Needed: the spring that snaps an instrument head onto its tube and lets go at a straight pull of 20 to 50 N.

Heights count from the tube's stop shoulder. The tube is 29.8 mm in diameter and has a ridge of 30.8 mm from 3.9 to 4.4 mm. The flank below the ridge slopes 20° to the axis, the ramp above it 12°. Seated, the spring bears on the lower flank and draws the head down.

The spring lives in the head, in a pocket from 1.9 to 3.5 mm. The pocket's walls are 17.25 mm from the axis at 45° and every 90° on, where tie rods stand; between the rods it opens out to 19.6 mm.

- Force at each of two opposite contacts: about 8 N seated, 13 N on the ridge.
- Friction is uncertain, as the tube gets degreased.
- No tool, no loose parts, thousands of cycles; 5,000 springs a year.

One bent wire can do this without a pivot or a screw. I use 1.5 mm stainless spring wire, 0.1 mm less than the pocket's height, aged after bending.

The brief wants two opposite contacts, and an open square gives them: its sides pass inside the rods and its corners, bent to a 10 mm radius, lie between them. A 9 mm gap in one side lets the two neighbouring sides spread.

The shape given is the seated one. The sides are 30 mm apart inside, so each must move 0.4 mm to pass the ridge. Ignoring the curved corners, a side's stiffness is 3EI/4L³, about 9 N/mm at L = 15.75 mm. The seated 8 N therefore needs an inward set of up to 0.9 mm a side before fitting, to be settled on samples.

At 13 N the bending stress is 13 x 15.75 / 0.33 = 620 MPa, moderate for this wire.

The model, in CadQuery:

```python
"""Locking spring. An open square of wire. Two opposite sides ride over the tube's ridge and close behind it.

z = 0 is the wire's centreline, 2.65 mm above the stop shoulder; in the head the spring is turned by 45° about z.
"""

import cadquery as cq

RIDGE_D = 30.8
WIRE_D, SPRING_BEND_R, SPRING_GAP, BITE = 1.5, 10, 9, 0.4  # each side presses with 8 N seated and 13 N on the ridge; lets go at 20 to 50 N
SPRING_R = RIDGE_D / 2 - BITE + WIRE_D / 2

r = SPRING_R
s = r - SPRING_BEND_R  # where the straights end and the bends begin
path = (
    cq.Workplane("XY")
    .moveTo(r, SPRING_GAP / 2)
    .lineTo(r, s)
    .tangentArcPoint((s, r), relative=False)
    .lineTo(-s, r)
    .tangentArcPoint((-r, s), relative=False)
    .lineTo(-r, -s)
    .tangentArcPoint((-s, -r), relative=False)
    .lineTo(s, -r)
    .tangentArcPoint((r, -s), relative=False)
    .lineTo(r, -SPRING_GAP / 2)
)
spring = cq.Workplane("ZX", origin=(r, SPRING_GAP / 2, 0)).circle(WIRE_D / 2).sweep(path)

result = spring
```
